To aim our right-angle milling head, a setter slackens a collar, turns the head's body under it and reads the angle. Please design the ring he reads, to one degree over the full circle.

It sits on the body's round neck and turns with it. Take the top of the neck's flange as height zero. The flange is 98 mm across. Above it the neck has a step 71.97 mm in diameter, which ends at 11 mm. There the collar rests on the step. The collar is also 98 mm across and has an index line at its lower edge, so the marks must run up to meet it.

The setter must be able to turn the ring to any zero and fix it there, with the collar in place. It must not be pinched when the collar is tightened. It carries no cutting load, but it gets flood coolant and chips. Plan for 1,000 a year.

A degree on a 98 mm ring is π × 98 / 360 = 0.86 mm long. Lines 0.4 mm wide leave a gap of about the same width, so single degrees can be read and I need no vernier.

I turn the ring from 6061-T6, engrave it, anodise it black and wipe white into the lines. They are 0.15 mm deep and open to the top edge, right under the collar's index. Every tenth line is 5 mm long, the fives 4 mm and the rest 2.5 mm, so the setter can count single degrees within each ten. Lines alone don't give him the whole angle: the 36 long ones look alike and none marks the zero, so he can be wrong by 10° or more. Figures 3 mm high therefore stand in the 5.8 mm under every third long line, from 0 to 330, with 1.4 mm free above and below. Their straight strokes are as wide and deep as the lines and are wiped white with them. The reading grows as the body turns anticlockwise, seen from above.

The ring is 10.8 mm high in an 11 mm space. The 0.2 mm left over keeps the collar off it. Its 72 mm bore slides on the step with 0.03 mm of play, and a chamfer helps it on.

One M4 set screw fixes the zero from outside. The 13 mm wall hides a 12 mm screw. Its hole is at 45°, midway between two long lines, and touches only the foot of the 45° line.

The part in build123d (millimetres):

```python
"""Scale ring."""

from math import cos, radians, sin
from build123d import *

EDGE = 0.5  # usual chamfer
RIM_D = 98
SCALE_Z = 68
COLLAR_Z = 79
STEP_D = 72
SCALE_PLAY = 0.2
SCALE_M, SCALE_SCREW_ANGLE = 4, 45
SCALE_H = COLLAR_Z - SCALE_Z - SCALE_PLAY
TICKS, TICK_W, TICK_DEEP = 360, 0.4, 0.15
TICK_R = RIM_D / 2 + TICK_W / 2 - TICK_DEEP
TICK_LENGTHS = (5, 2.5, 2.5, 2.5, 2.5, 4, 2.5, 2.5, 2.5, 2.5)
FIGURE_H, FIGURE_Z = 3, (SCALE_H - TICK_LENGTHS[0]) / 2  # midway under the long lines
FIGURE_STEP, DIGIT_STEP, ZERO_ANGLE = 30, 2.8, 90  # degrees; the zero is drawn at the collar's index
STROKE = (FIGURE_H - TICK_W) / 2
# Middles of a digit's seven strokes, up and to the left, in stroke lengths; then the strokes of 0 to 9
STROKES = {"a": (1, 0), "b": (0.5, -0.5), "c": (-0.5, -0.5), "d": (-1, 0), "e": (-0.5, 0.5), "f": (0.5, 0.5), "g": (0, 0)}
DIGITS = ("abcdef", "bc", "abdeg", "abcdg", "bcfg", "acdfg", "acdefg", "abc", "abcdefg", "abcdfg")
DOWN = (Align.CENTER, Align.CENTER, Align.MAX)


def half_section(*points):
    """Half section of a turned piece from (diameter, z) corners; a third number rounds the corner."""
    section = Face(Wire.make_polygon([(d / 2, 0, z) for d, z, *_ in points]))
    for d, z, radius in (point for point in points if len(point) == 3):
        section = section.fillet_2d(radius, [section.vertices().sort_by_distance((d / 2, 0, z))[0]])
    return section


def radial(angle, r, z):
    """A plane at radius r that faces outward."""
    out = Vector(cos(radians(angle)), sin(radians(angle)), 0)
    return Plane(out * r + Vector(0, 0, z), x_dir=(0, 0, 1), z_dir=out)


with BuildPart() as ring:
    revolve(half_section((STEP_D + 2 * EDGE, 0), (RIM_D, 0), (RIM_D, SCALE_H), (STEP_D, SCALE_H), (STEP_D, EDGE)), Axis.Z)
    with Locations(radial(SCALE_SCREW_ANGLE, RIM_D / 2, SCALE_H / 2)):
        Hole(SCALE_M / 2, RIM_D - STEP_D)
    for i, length in enumerate(TICK_LENGTHS):
        with Locations((0, 0, SCALE_H)), PolarLocations(TICK_R, TICKS // len(TICK_LENGTHS), 360 / TICKS * i):
            Cylinder(TICK_W / 2, length, align=DOWN, mode=Mode.SUBTRACT)
    for mark in range(0, 360, FIGURE_STEP):
        for i, digit in enumerate(str(mark)):
            angle = ZERO_ANGLE - mark + (i - (len(str(mark)) - 1) / 2) * DIGIT_STEP
            with BuildSketch(radial(angle, RIM_D / 2 - TICK_DEEP, FIGURE_Z)):
                for up, left in [STROKES[name] for name in DIGITS[int(digit)]]:
                    with Locations((up * STROKE, left * STROKE)):
                        Rectangle(*((STROKE + TICK_W, TICK_W) if left else (TICK_W, STROKE + TICK_W)))
    extrude(amount=2 * TICK_DEEP, mode=Mode.SUBTRACT)

result = ring.part
```
